- Outermost fixed electrode of a variable vacuum capacitor.
- Datum: the flat pad, 12.6 mm across, on which the cup's floor stands. Heights run towards the open mouth.
- A 6.95 mm post passes through the floor; a jig centres the cup by its outside.
- A smaller cup, 18 mm across with a flat floor, stands inside on this cup's floor.
- A moving cup of 20 mm outside diameter enters from the mouth, on the same axis. At full mesh its rim is 4.9 mm above the datum, and the two must then overlap by 5.9 mm.
- 7.5 kV peak between the two in test; keep the field near 15 kV/mm at most, with 0.1 mm of eccentricity.
- High vacuum, brazed at 860 °C.
- 3,000 a year.

Field sets the bore. At 15 kV/mm, 7.5 kV needs 0.5 mm, and eccentricity takes another 0.1 mm, so the gap is 0.6 mm and the bore 21.2 mm. A wider gap would only lose capacitance.

I draw the cup from 0.4 mm oxygen-free copper, which makes the outside 22 mm. Copper carries the current, suits the vacuum and takes braze. The height follows from the overlap: 4.9 + 5.9 = 10.8 mm.

The outer corner radius is 1.6 mm, which leaves 1.2 mm inside, three times the wall, so the sheet draws without tearing. The floor stays flat to 18.8 mm, enough for the 18 mm cup that stands on it. The 7 mm hole is pierced after drawing and must be true to the wall, because the jig centres the cup by its outside and the post leaves only 0.05 mm of play for braze. Electropolishing rounds the cut rim, where the field is highest.

The model, in FreeCAD:

```python
"""Outer fixed cup."""

import FreeCAD as App
import Part
from FreeCAD import Vector

FIXED_CAP_T = 1
RECESS_H = 1
POST_D = 7
FIXED_DS = (22, 18, 14)
CUP_T = 0.4
CUP_R = 1.6
FIXED_RIM_Z = 12.8
FLOOR_Z = RECESS_H + FIXED_CAP_T
FIXED_CUPS = [(d, FIXED_RIM_Z - FLOOR_Z - n * CUP_T) for n, d in enumerate(FIXED_DS)]


def rims(part, d, *heights):
    """The circular edges of diameter d at the given heights."""
    return [e for e in part.Edges if isinstance(e.Curve, Part.Circle)
            and abs(2 * e.Curve.Radius - d) < 0.001
            and any(abs(e.Curve.Center.z - z) < 0.001 for z in heights)]


def drawn_shell(d, height, corner, wall):
    """A deep-drawn cup before piercing, floor on z = 0, mouth up."""
    outer = Part.makeCylinder(d / 2, height)
    outer = outer.makeFillet(corner, rims(outer, d, 0))
    inner = Part.makeCylinder(d / 2 - wall, height - wall, Vector(0, 0, wall))
    inner = inner.makeFillet(corner - wall, rims(inner, d - 2 * wall, wall))
    return outer.cut(inner)


def make_cup(d, height, hole):
    cup = drawn_shell(d, height, CUP_R, CUP_T)
    return cup.cut(Part.makeCylinder(hole / 2, height))


result = make_cup(*FIXED_CUPS[0], POST_D)
Part.show(result)
```
